- One sheet of a stepper motor's rotor. Two cores, each 12 mm long, sit on one shaft with an axial magnet between them. 96,000 sheets a year.
- Datum: shaft axis and the middle of its keyway.
- Shaft: 9.5 mm, with one straight keyway 2 mm wide and 0.6 mm deep.
- Stator: bore 20 mm, with teeth at a pitch of 7.2°. The air gap is 0.05 mm.
- The second core's teeth must stand half a pitch off the first's, with the same sheet in both cores.
- Torque: 0.2 N m.

One sheet can serve both cores if turning it over shifts the teeth. I set them a quarter pitch, 1.8°, off the key. Turned over, a core stands a quarter pitch off the other way, and the difference is the half pitch asked for. One die and one keyway do the job.

The sheet is 0.5 mm M400-50A, 24 to a core. A compound die strikes bore, key and teeth together, so their positions don't depend on how the strip is fed.

There are 50 teeth, with gaps 0.66 mm wide and 0.55 mm deep. The 9.52 mm bore slips over the shaft, and a tab 1.97 mm wide enters the keyway with 0.1 mm left at its floor. The outside finishes at 19.9 mm. It is ground with the core on its shaft, since a 0.05 mm gap leaves no room for the slip fit's error.

CAD program (build123d, mm):

```python
"""Rotor lamination."""

from math import cos, radians, sin
from build123d import *

SHEET_T = 0.5
BORE_D = 20
AIR_GAP = 0.05
ROTOR_TEETH = 50
TOOTH_GAP, TOOTH_DEEP = 0.66, 0.55
SHAFT_D = 9.5
KEY_W = 2
KEY_DEEP = 0.6


def turned(point, angle):
    c, s = cos(radians(angle)), sin(radians(angle))
    return point[0] * c - point[1] * s, point[0] * s + point[1] * c


def tooth_gap(r, way, angle):
    """A gap between two teeth, open beyond radius r; way is 1 if it is cut outward."""
    near, far = r - way * 0.5, r + way * TOOTH_DEEP
    return [turned(p, angle) for p in ((near, -TOOTH_GAP / 2), (far, -TOOTH_GAP / 2), (far, TOOTH_GAP / 2), (near, TOOTH_GAP / 2))[::way]]


TOOTH_STEP = 360 / ROTOR_TEETH
ROTOR_R = BORE_D / 2 - AIR_GAP
ROTOR_GAPS = [(n + 0.25) * TOOTH_STEP for n in range(ROTOR_TEETH)]
ROTOR_BORE_D, KEY_TAB_W, KEY_TAB_R = SHAFT_D + 0.02, KEY_W - 0.03, SHAFT_D / 2 - KEY_DEEP + 0.1


def rotor_bore():
    with BuildSketch() as bore:
        Circle(ROTOR_BORE_D / 2)
        with Locations((KEY_TAB_R, 0)):
            Rectangle(KEY_W, KEY_TAB_W, align=(Align.MIN, Align.CENTER), mode=Mode.SUBTRACT)
    return bore.sketch


with BuildPart() as sheet:
    with BuildSketch():
        Circle(ROTOR_R)
        with PolarLocations(0, ROTOR_TEETH):
            Polygon(*tooth_gap(ROTOR_R, -1, ROTOR_GAPS[0]), align=None, mode=Mode.SUBTRACT)
        add(rotor_bore(), mode=Mode.SUBTRACT)
    extrude(amount=SHEET_T)

result = sheet.part
```
